We need the slow pulley of a small belt reduction: 54 teeth for a round-tooth 3 mm pitch belt, 15 mm wide, whose other pulley has flanges. It slides onto a 14 mm shaft against a shoulder, which is the datum. The shaft's seat is 17.5 long and ends in an M5 thread; its key is 5 wide, stands 2 mm proud and lies from 2.5 to 14.5. The belt's middle runs at 14.5. A wall lies 1 mm behind the datum, and on it are four screw heads, between 21.6 and 30 mm from the axis, that reach forward to 4. A lid closes the space at 27. Around the pulley 29.5 mm of radius is free. Peak torque is 4.3 N m, in a dry closed housing. Plan on 800 a year.

Screw heads behind and a lid in front set the shape. The teeth, 17 mm long, start at 6 and clear the heads by 2 mm. A 26 mm hub fills the space back to the shoulder and passes inside the heads.

On the front face, an M5 screw with its washer would reach 23 + 2.7 + 5 = 30.7 and hit the lid. So I sink a recess 24 across and 5 deep; the head then ends at 25.7. The bore left is 18 mm long, half a millimetre more than the seat, so the washer presses on the pulley.

The key carries 4.3/0.007 = 614 N on 7 × 1.7 mm of flat side, less its chamfer, which is 52 MPa, and 6061-T6 bears that. Aluminium also comes as ready-toothed bar: saw it, turn hub and bore true to the teeth, broach the keyway, anodise. No teeth need cutting. The other pulley's flanges guide the belt, so this one has none.

The part in build123d (millimetres):

```python
"""Large pulley."""

import math
from build123d import *

DOWN = (0, 0, -1)
LEAD_IN = 0.3  # at the bore's mouth, on the shoulder's side
SHAFT_SEAT_D = 14
SHAFT_KEY = (5, 12, 0.3)
HUB_KEY_DEPTH = 2.3
SHORT_PITCH = 3
SHORT_LAND = 0.38
SHORT_GROOVE = (2, 1.84, 1.28, 0.88, 0.3)  # HTD 3M form
LARGE_TEETH = 54
LARGE_R = LARGE_TEETH * SHORT_PITCH / math.tau
SHORT_FACE = 17
LARGE_HUB_D, LARGE_HUB_L, LARGE_RECESS_D, LARGE_BORE_L = 26, 6, 24, 18


def facing(way, points):
    """Places at the points, with z along the way."""
    return [Plane(point, z_dir=way).location for point in points]


def outline(corners):
    """A face through corners (u, v) or (u, v, radius), counter-clockwise."""
    with BuildSketch() as sketch:
        Polygon(*[corner[:2] for corner in corners], align=None)
        for radius in {corner[2] for corner in corners if len(corner) > 2} - {0}:
            rounded = [(u, v, 0) for u, v, *r in corners if r == [radius]]
            fillet([sketch.vertices().sort_by_distance(point)[0] for point in rounded], radius)
    return sketch.sketch


def turned(profile):
    """A solid of revolution about z through (diameter, z)."""
    with BuildPart() as solid:
        with BuildSketch(Plane.XZ):
            Polygon(*[(d / 2, z) for d, z in profile], align=None)
        revolve(axis=Axis.Z)
    return solid.part


def mouth(d, lead_in):
    return [(0, 0), (d + 2 * lead_in, 0), (d, -lead_in)] if lead_in else [(0, 0), (d, 0)]


def plain_hole(d, depth, lead_in=0):
    add(turned([*mouth(d, lead_in), (d, -depth), (0, -depth)]), mode=Mode.SUBTRACT)


def pulley_section(teeth, outside_d, groove):
    """A timing pulley's teeth; the first groove lies on +x."""
    width, floor, depth, root_r, tip_r = groove
    rim = math.sqrt(outside_d**2 - width**2) / 2
    root = outside_d / 2 - depth
    space = outline([(root, -floor / 2, root_r), (rim, -width / 2), (rim + 1, 0), (rim, width / 2), (root, floor / 2, root_r)])
    with BuildSketch() as section:
        Circle(outside_d / 2)
        with PolarLocations(0, teeth):
            add(space, mode=Mode.SUBTRACT)
        fillet([corner for corner in section.vertices() if math.isclose(math.hypot(corner.X, corner.Y), outside_d / 2, abs_tol=0.01)], tip_r)
    return section.sketch


LARGE_OD, LARGE_L = 2 * (LARGE_R - SHORT_LAND), LARGE_HUB_L + SHORT_FACE

with BuildPart() as pulley:
    extrude(Plane.XY.offset(LARGE_HUB_L) * pulley_section(LARGE_TEETH, LARGE_OD, SHORT_GROOVE), SHORT_FACE)
    Cylinder(LARGE_HUB_D / 2, LARGE_HUB_L, align=(Align.CENTER, Align.CENTER, Align.MIN))
    with Locations(*facing(DOWN, [(0, 0, 0)])):
        plain_hole(SHAFT_SEAT_D, LARGE_L, LEAD_IN)
    with Locations((0, 0, LARGE_L)):
        plain_hole(LARGE_RECESS_D, LARGE_L - LARGE_BORE_L)
    Box(SHAFT_SEAT_D / 2 + HUB_KEY_DEPTH, SHAFT_KEY[0], LARGE_L, align=(Align.MIN, Align.CENTER, Align.MIN), mode=Mode.SUBTRACT)

result = pulley.part
```
